The welded base of a ribbon printing machine needs three cross members, 180 a year, each bridging the 440 mm between the front rail and the rail under the machine's upright wall. Both of those are 60 × 40 × 3 mm steel tubes standing on edge, with their tops level, and the 3 mm deck that lies on them has to be supported in between as well. The machine weighs 480 kg and is wheeled about a print shop where solvent ink is used; count a quarter of its weight, 1200 N, as a vertical load at the wall end of one member.

The piece has to fill a fixed gap, hold up the deck and pass load from the wall's rail to the front rail. I take the neighbours' own 60 × 40 × 3 mm tube in S235: it needs no second stock size, and equal walls meet at the welds.

It stands on edge, because only its 60 mm height brings its top level with both rails and under the deck. Treated as a plain cantilever from the front rail, it sees 1200 N × 440 mm / 8900 mm³ = 59 MPa, against a yield of 235 MPa. The weld at the other end lowers that further.

Each rail is sawn square to 440 mm and has no holes. It is welded to both neighbours and coated together with the frame, so the seams are covered too.

CAD program (OpenSCAD, mm):

```openscad
// Base cross rail.

$fn = 96;

DECK_Y = -480;
TUBE = 40;
RAIL_H = 60;
TUBE_WALL = 3;

// A tube along Y, w wide in X and h high in Z, with rounded outer corners.
module box_tube(length, w, h, wall = TUBE_WALL) {
    rotate([90, 0, 0])
        linear_extrude(height = length, center = true)
            difference() {
                offset(r = TUBE_WALL)
                    square([w - 2 * TUBE_WALL, h - 2 * TUBE_WALL], center = true);
                square([w - 2 * wall, h - 2 * wall], center = true);
            }
}

box_tube(-DECK_Y - TUBE, TUBE, RAIL_H);
```
